- Closes the hole in a cylinder's rear cap and anchors a fixed damper rod on the axis.
- Datum: the cap's rear face, z to the rear.
- Cap: 54 mm bore, four M6 threads on a 110 mm circle at 45°.
- Damper rod: 16 mm steel, end face at z = -4, with an M10 thread in that end; chamfers leave the face 14.9 mm outside and 10.6 mm inside.
- Load from the rod: 12.6 kN along the axis, either way. The joint must not open.
- Air: 6 bar on the inside; it may leak neither at the cap nor past the rod.
- Inside, a moving plunger comes to z = -32.
- Outside, tie-rod nuts stand 88 mm from the axis.
- 300 needed a year; exposed to weld spatter.

The rod's anchor asks more of this cover than the air does. To keep the joint shut under 12.6 kN, I clamp the rod with an M10 screw at about 25 kN. The rod's end leaves only 86 mm² of contact, so the cover sees 290 MPa there from the screw alone, and up to 437 MPa when the rod pushes rearward with 12.6 kN more. Aluminium such as 6061 would yield; C45 bears over 500 MPa on so small a face with solid metal round it. The cover is turned from a sawn slug, drilled and blackened.

It is a 12 mm disc of 140 mm diameter with a 12 mm spigot. The rod enters an 8 mm deep pilot of 16.05 mm and stops on a shoulder, which leaves 16 mm of steel under the screw's head. One O-ring groove outside the spigot seals the cap. A second inside the pilot keeps air away from the screw.

Four M6 screws share the rod's rearward push and 1.4 kN of air, 3.5 kN each. Their heads sit in 6.5 mm counterbores and end 0.5 mm below the face.

The model, in FreeCAD:

```python
"""Rear cover. Closes the rear cap and anchors the damper rod."""

import math
import FreeCAD as App
import Part
from FreeCAD import Vector

LEAD = 0.5  # lead-in chamfer of holes and small pieces
BIG_LEAD = 1


def half_section(points):
    """The face on the XZ plane inside (diameter, z) points."""
    corners = [Vector(d / 2, 0, z) for d, z in points]
    return Part.Face(Part.makePolygon(corners + corners[:1]))


def turned(section):
    """The solid that a half section sweeps around the Z axis."""
    return section.revolve(Vector(0, 0, 0), Vector(0, 0, 1), 360)


def groove_section(groove, mouth):
    """The section of a groove from its root out past the diameter that it is cut into."""
    root, z, width = groove
    past = mouth + math.copysign(1, mouth - root)
    end = z + width
    return half_section([(root, z), (past, z), (past, end), (root, end)])


def polar(radius, degrees):
    return radius * math.cos(math.radians(degrees)), radius * math.sin(math.radians(degrees))


CAP_BORE = 54
COVER_D, COVER_T, COVER_SPIGOT = 140, 12, 12
COVER_SCREWS = [polar(55, 45 + 90 * k) for k in range(4)]
COVER_CLEAR, COVER_HEAD, COVER_HEAD_DEPTH = 6.6, 11, 6.5
COVER_OUTSIDE = [(CAP_BORE - 2, -COVER_SPIGOT), (CAP_BORE - 0.05, 1.5 - COVER_SPIGOT), (CAP_BORE - 0.05, 0), (COVER_D - 1, 0), (COVER_D, LEAD),
                 (COVER_D, COVER_T - BIG_LEAD), (COVER_D - 2 * BIG_LEAD, COVER_T)]
COVER_GROOVE = (50, -8, 3.3)  # root, z, width
DAMPER_PILOT = 16.05
DAMPER_GRIP = 16
DAMPER_HOLE = 10.5
COVER_INSIDE = [(DAMPER_PILOT + 2 * LEAD, -COVER_SPIGOT), (DAMPER_PILOT, LEAD - COVER_SPIGOT), (DAMPER_PILOT, COVER_T - DAMPER_GRIP),
                (DAMPER_HOLE, COVER_T - DAMPER_GRIP), (DAMPER_HOLE, COVER_T)]
ANCHOR_GROOVE = (19.4, 2.5 - COVER_SPIGOT, 2.7)  # keeps the air from the screw

cover = turned(half_section([*COVER_OUTSIDE, *reversed(COVER_INSIDE)]))
for groove, mouth in [(COVER_GROOVE, CAP_BORE), (ANCHOR_GROOVE, DAMPER_PILOT)]:
    cover = cover.cut(turned(groove_section(groove, mouth)))

for x, y in COVER_SCREWS:
    cover = cover.cut(Part.makeCylinder(COVER_CLEAR / 2, COVER_T + 2, Vector(x, y, -1)))
    cover = cover.cut(Part.makeCylinder(COVER_HEAD / 2, COVER_HEAD_DEPTH + 2, Vector(x, y, COVER_T - COVER_HEAD_DEPTH)))

result = cover
Part.show(result)
```
